- Holds two pulleys apart over a bed. A cord over both carries a sling for each knee.
- Datum: the centreline of the carriage, a 50 mm square tube. This part is welded across its flat top.
- Pulley holders: steel channels with feet 50 wide and 22 deep, welded on top with their middles 158 mm to either side. Of the 22, 13 lies behind this part's own middle and 9 in front.
- The cords drop 174 mm to either side, in line with this part's own middle. A 14 mm ball on each cord must rise freely to the holder's underside.
- End plugs have heads 4 mm thick.
- Load: 110 N, which may all hang at one end.
- Wiped with disinfectant; hands and bedding come near it.
- 1,000 a year.

The balls decide the length. Each takes up the space from 167 to 181 mm off the middle, so the bar and its plugs must end before 167. At 320 mm long, with 4 mm plug heads, it ends at 164 and leaves 3 mm. The pulley holders overhang its ends, and 27 mm of each foot still rests on the bar for welding.

The section is 25 x 25 x 2 mm, S235 tube. Between its rounded corners the top is flat over 17 mm, and the feet rest on that. Their backs, 13 mm from the middle, overhang its side by 0.5 mm, which does no harm. Strength is ample: 110 N at 149 mm from the carriage's side is 16.4 N m, or about 14 MPa at a modulus of 1,195 mm³.

It needs no holes, as everything is welded on. The tube is sawn square at both ends, and rounded corners of 4 mm suit a part near hands and bedding.

The model, in build123d:

```python
"""Cross bar. z runs along its axis from one end; its middle, z = 160, stands 37.5 above the carriage's centreline."""

import math
from collections import namedtuple
from build123d import *

def sin(degrees):
    return math.sin(math.radians(degrees))


def cos(degrees):
    return math.cos(math.radians(degrees))


DOWN = (Align.CENTER, Align.CENTER, Align.MAX)
TUBE_WALL = 2
TUBE_R = 4  # outer corner of welded tube
CROSS_BAR = 25
CROSS_BAR_LENGTH = 320
SIDES = {"+X": (1, 0, 0), "-X": (-1, 0, 0), "+Y": (0, 1, 0), "-Y": (0, -1, 0)}
Tube = namedtuple("Tube", "wide high length bores start end wall", defaults=((), 0, 0, TUBE_WALL))
CROSS_BAR_TUBE = Tube(CROSS_BAR, CROSS_BAR, CROSS_BAR_LENGTH)


def seat(origin, z_dir, x_dir):
    return Plane(origin, x_dir=x_dir, z_dir=z_dir).location


def mouth(tube, hole):
    """The middle of a hole on the tube's outer face; z points out of the tube."""
    out = Vector(SIDES[hole.side])
    return seat((out.X * tube.wide / 2, out.Y * tube.high / 2, hole.at), out, (0, 0, 1))


tube = CROSS_BAR_TUBE

with BuildPart() as piece:
    with BuildSketch(Plane.XY.offset(-tube.wide)):
        RectangleRounded(tube.wide, tube.high, TUBE_R)
        RectangleRounded(tube.wide - 2 * tube.wall, tube.high - 2 * tube.wall, TUBE_R - tube.wall, mode=Mode.SUBTRACT)
    extrude(amount=tube.length + 2 * tube.wide)
    split(bisect_by=Plane((0, 0, 0), z_dir=(-sin(tube.start), 0, cos(tube.start))), keep=Keep.TOP)
    split(bisect_by=Plane((0, 0, tube.length), z_dir=(-sin(tube.end), 0, cos(tube.end))), keep=Keep.BOTTOM)
    for hole in tube.bores:
        with Locations(mouth(tube, hole)):
            if hole.sunk:
                CounterSinkHole(hole.d / 2, hole.sunk / 2, 2 * tube.wall, 90)
            else:
                Cylinder(hole.d / 2, 2 * tube.wall, align=DOWN, mode=Mode.SUBTRACT)

result = piece.part
```
